Please design the plate that carries the breadboard in our three-deck teaching robot. All positions are in mm from the plate's centre, x to the rear.

M3 studs come up through it at (-26.5, ±26.5) and (37.5, 0), and hexagon pillars 5.5 across flats clamp it from both sides. The breadboard, 47 x 35, is taped on top with its centre at (1.2, 0); a chip pressed into it brings 40 N. A 19 g battery, 17.5 x 45, hangs below on a 15 x 32 pad at (-18.5, 0). An electronics box below sends up two 2.35 mm pegs at (17, ±14.6), and one of them can push rearwards with 13 N.

Five leads, 0.9 mm thick, must rise from below close beside the breadboard's long side at +y, between x = 5 and 10. Pupils may want M3 fixings near the front. The plate should match a top deck patterned like a printed circuit. It must fit a 95 mm square. Yearly need: 3,000.

The leads decide the outline. I start from an 84 mm disc and cut both sides back to y = ±18 between x = -10 and 33. The breadboard keeps 0.5 mm of plate beyond each long side, and the leads pass straight up beside it.

The 36 mm waist has to carry the chip load. As a point load midway between free supports, 40 N gives 640 N mm, which is 27 MPa in 2 mm acrylic that breaks near 65. The real load is spread over the breadboard, so the stress is lower.

The pegs get 2.5 mm holes, with 2.1 mm of material left to the waist's edge. The studs get 3.2 mm. Near the front, two 3.2 mm holes at (-33.3, ±18.3) take M3 screws; the battery partly covers the two behind them. Round-ended tracks and pads at the front and rear carry the circuit pattern. Laser cutting makes all of this in one pass with no tool.

CAD program (build123d, mm):

```python
"""Middle deck."""

import math
from build123d import *

SIDES = (-1, 1)
PEG_HOLE_D = 2.5
DECK_D, DECK_T, DECK_CORNER, NOTCH_CORNER = 84, 2, 0.6, 1
PILLAR_CIRCLE, PILLAR_ANGLES = 75, (135, 225, 0)
PILLARS = [(PILLAR_CIRCLE / 2 * math.cos(math.radians(a)), PILLAR_CIRCLE / 2 * math.sin(math.radians(a))) for a in PILLAR_ANGLES]
M3_CLEAR = 3.2
WAIST_Y, NOTCH_REAR_X = 18, 33
MIDDLE_NOTCH_X = -10
MIDDLE_BEVEL_Y = 29.5
TRACK_W, PAD_D, CUT_CORNER = 1.8, 4.4, 0.4
REAR_PAD_X, REAR_PAD_Y = 36.5, 8.2
FRONT_PAD_Y, FRONT_JOG = 10.5, 4
MIDDLE_FRONT_X = -31.3
MIDDLE_HOLES = [(x, side * 18.3) for x in (-33.3, -27.3) for side in SIDES]
SLANT_TRACK = [(-14.5, 23.8), (-21, 30.3)]
WIDE_TRACK, WIDE_TRACK_W = [(REAR_PAD_X, REAR_PAD_Y), (REAR_PAD_X - 5.5, REAR_PAD_Y + 5.5)], 3
BOX_X = 20.4
BOX_UPPER_PEG_AT = (-3.4, 14.6)


def mirrored(points):
    """A list of points, and its image on the other side of the robot."""
    return [[(x, side * y) for x, y in points] for side in SIDES]


def tracks(paths, width=TRACK_W):
    """Round-ended cuts along the given paths."""
    with BuildSketch(mode=Mode.PRIVATE) as cuts:
        for path in paths:
            for start, end in zip(path, path[1:]):
                SlotCenterPoint((Vector(start) + Vector(end)) / 2, end, width)
    return cuts.sketch


def front_cuts(x):
    """The bow-shaped track with two round pads and a square one, at the front of the upper decks."""
    bow = [(x, FRONT_PAD_Y), (x - FRONT_JOG, FRONT_PAD_Y - FRONT_JOG), (x - FRONT_JOG, FRONT_JOG - FRONT_PAD_Y), (x, -FRONT_PAD_Y)]
    lines = tracks([bow, [(x - FRONT_JOG, 0), (x, 0)]])
    with BuildSketch(mode=Mode.PRIVATE) as cuts:
        add(lines)
        with Locations(bow[0], bow[-1]):
            Circle(PAD_D / 2)
        with Locations((x, 0)):
            RectangleRounded(PAD_D, PAD_D, CUT_CORNER)
    return cuts.sketch


def notched_disc(front_edge):
    """The deck's outline with a notch at each side; front_edge runs from the waist outward."""
    notch = [(NOTCH_REAR_X, DECK_D), (NOTCH_REAR_X, WAIST_Y), *front_edge]
    with BuildSketch(mode=Mode.PRIVATE) as outline:
        Circle(DECK_D / 2)
        for side, points in zip(SIDES, mirrored(notch)):
            Polygon(*points[::-side], align=None, mode=Mode.SUBTRACT)
        fillet([v for v in outline.vertices() if abs(v.Y) > WAIST_Y + 1], DECK_CORNER)
        fillet([v for v in outline.vertices() if abs(abs(v.Y) - WAIST_Y) < 0.01], NOTCH_CORNER)
    return outline.sketch


def box_points(x, y):
    """A place on the board box and its image, in the decks' coordinates."""
    return [(BOX_X + x, side * y) for side in SIDES]


bevel_end = (MIDDLE_NOTCH_X - (DECK_D - MIDDLE_BEVEL_Y), DECK_D)
with BuildPart() as deck:
    extrude(notched_disc([(MIDDLE_NOTCH_X, WAIST_Y), (MIDDLE_NOTCH_X, MIDDLE_BEVEL_Y), bevel_end]), amount=DECK_T)
    extrude(front_cuts(MIDDLE_FRONT_X), amount=DECK_T, mode=Mode.SUBTRACT)
    extrude(tracks(mirrored(SLANT_TRACK)), amount=DECK_T, mode=Mode.SUBTRACT)
    extrude(tracks(mirrored(WIDE_TRACK), WIDE_TRACK_W), amount=DECK_T, mode=Mode.SUBTRACT)
    with BuildSketch():
        with Locations(*[path[0] for path in mirrored(SLANT_TRACK) + mirrored(WIDE_TRACK)]):
            Circle(PAD_D / 2)
        with Locations(*MIDDLE_HOLES, *PILLARS, *[path[-1] for path in mirrored(SLANT_TRACK)]):
            Circle(M3_CLEAR / 2)
        with Locations(*box_points(*BOX_UPPER_PEG_AT)):
            Circle(PEG_HOLE_D / 2)
    extrude(amount=DECK_T, mode=Mode.SUBTRACT)

result = deck.part
```
